A toy's battery well holds three AA cells in series. This contact takes one pole of the row out of the well; the same piece serves both ends of the row.

Sizes are from the corner where the well's end wall meets its floor.
- The cell's axis lies 7.3 mm above the floor. At one end the cell's pip, about 5 mm across, touches the contact. At the other a 4.8 mm coil spring is soldered to it and presses with 4 N.
- At the pip end, two ribs 8.8 mm high stand 0.8 mm off the wall. They are 6.3 mm apart at their tips and, by their draft, 6.0 mm at the floor. They stop a reversed cell, whose flat end must stay at least 0.4 mm from the contact.
- The floor is 1.5 mm thick, with a slot of 2.2 × 0.45 mm against the wall.
- A lead is soldered on behind the floor.
- Current: 0.27 A, and 0.5 A at the fuse.
- It must stay put when cells are changed.
- 200,000 a year.

The ribs and the slot set most of this piece. It is blanked from 0.3 mm brass strip, which passes the 0.45 mm slot and leaves 0.5 mm between the contact and a reversed cell. Brass bends and solders well, and nickel plating keeps the touching face clean.

The plate is 5.8 mm wide, so between the ribs it has 0.25 mm on each side at their tips and 0.1 mm at the floor. It stands 12.5 mm high, which is 5.2 mm above the cell's axis and covers the whole pip or spring. The free corners are rounded to 1.5 mm.

A 2 mm tail goes through the floor and is bent over behind it, with a 0.25 mm inside radius. It reaches about 2.4 mm past the slot. That holds the contact without another part and gives the lead a flat place for solder. At 0.5 A the tail carries 0.5 / (2 × 0.3) = 0.8 A/mm², so heating is no concern.

CAD program (CadQuery, mm):

```python
"""End contact."""

import math
import cadquery as cq

STRIP = 0.3
WELL_WALL = 1.5
CONTACT_W, CONTACT_H, TAIL_W, TAIL_L, TAIL_BEND = 5.8, 12.5, 2, (1.3, 4.2), 0.25  # the long tails are bent over behind the floor

straight, under = WELL_WALL - TAIL_BEND, -WELL_WALL - STRIP
end = STRIP + TAIL_BEND + TAIL_L[1] - straight - math.pi / 2 * (TAIL_BEND + STRIP / 2)
tail = (
    cq.Workplane("YZ")
    .moveTo(0, 0)
    .lineTo(-straight, 0)
    .tangentArcPoint((under, STRIP + TAIL_BEND), relative=False)
    .lineTo(under, end)
    .lineTo(-WELL_WALL, end)
    .lineTo(-WELL_WALL, STRIP + TAIL_BEND)
    .tangentArcPoint((-straight, STRIP), relative=False)
    .lineTo(0, STRIP)
    .close()
    .extrude(TAIL_W / 2, both=True)
)
plate = (
    cq.Workplane("XY")
    .box(CONTACT_W, CONTACT_H, STRIP, centered=(True, False, False))
    .edges("|Z and <Y")
    .fillet(0.5)
    .edges("|Z and >Y")
    .fillet(1.5)
    .union(tail)
)

result = plate
```
